Design the small deck that holds a drone's autopilot and camera socket above its power board.

Coordinates: x from the centre line, y aft of the wing root's leading edge, z above the belly.

- Side plates: inner faces at x = ±45, 3 mm thick, each with a slot 16.2 mm long and 3.2 mm high, centred on y 146, z 79.5.
- A bulkhead's front face is at y = 175, and the deck may be glued to it.
- Autopilot: 60 x 42 mm, 45 g, centred at y 151, on a 52 x 34 mm damping pad.
- Camera socket: footprint x -43 to -33, y 132 to 150. Its leads leave from below.
- The power board lies 47 mm below. Its rear screws, at x ±37, y 160, must stay reachable by a driver from above, and leads to the autopilot come up there too.
- The board's front screws, at y 104, must stay uncovered.

The equipment weighs under 50 g, so 3 g gives 1.5 N. Yearly need: 300.

At 1.5 N strength is no issue. What matters is a flat, light deck that leaves the board below serviceable. Laser-cut 3 mm birch plywood fits the slots directly.

The deck is 90 mm wide and runs from y 130 to 175. It is just deep enough for the autopilot and socket, and stops 26 mm behind the board's front screws. One 16 mm tab each side goes through the side plates, and the rear edge is glued along the bulkhead, so the deck is held on three edges.

Two windows of 9 x 15 mm lie over the rear board screws. A driver passes straight down through them, and afterwards the autopilot's leads use the same openings. They lie just outside the autopilot's case, which ends at x = ±30. A third opening, 5 x 12 mm, sits under the camera socket for its wires. The corners of all three are rounded, so no lead rubs on a sharp inside corner.

The part in build123d (millimetres):

```python
"""Shelf. Carries the autopilot and the camera's socket above the power board.

x and y are the aircraft's; z = 0 is the shelf's underside, which lies 78 above the belly.
"""

from build123d import *

CUT = Mode.SUBTRACT
SIDES = (1, -1)  # port, starboard
PLY = 3
TAB = 16
CAGE_HALF = 45
BAY_Y = 130
BAY_TAB = 146
FORMER_YS = (175, 304)
CAMERA_SOCKET_AT = (-38, 141)
BOARD_Y = 132
BOARD_HOLES = (37, 28)


def about(middle, size):
    return middle - size / 2, middle + size / 2


def tabs(places, half=CAGE_HALF):
    """Tabs to both sides of a cross piece."""
    with Locations(*((0, v) for v in places)):
        Rectangle(2 * (half + PLY), TAB)


def window(xs, ys, radius=6):
    with Locations((sum(xs) / 2, sum(ys) / 2)):
        RectangleRounded(xs[1] - xs[0], ys[1] - ys[0], radius, mode=CUT)


with BuildPart() as shelf:
    with BuildSketch():
        with Locations((0, (BAY_Y + FORMER_YS[0]) / 2)):
            Rectangle(2 * CAGE_HALF, FORMER_YS[0] - BAY_Y)
        tabs([BAY_TAB])
        for side in SIDES:  # for leads, and for the driver of the board's rear screws
            window(about(side * BOARD_HOLES[0], 9), about(BOARD_Y + BOARD_HOLES[1], 15), 3)
        window(about(CAMERA_SOCKET_AT[0], 5), about(CAMERA_SOCKET_AT[1], 12), 2)
    extrude(amount=PLY)

result = shelf.part
```
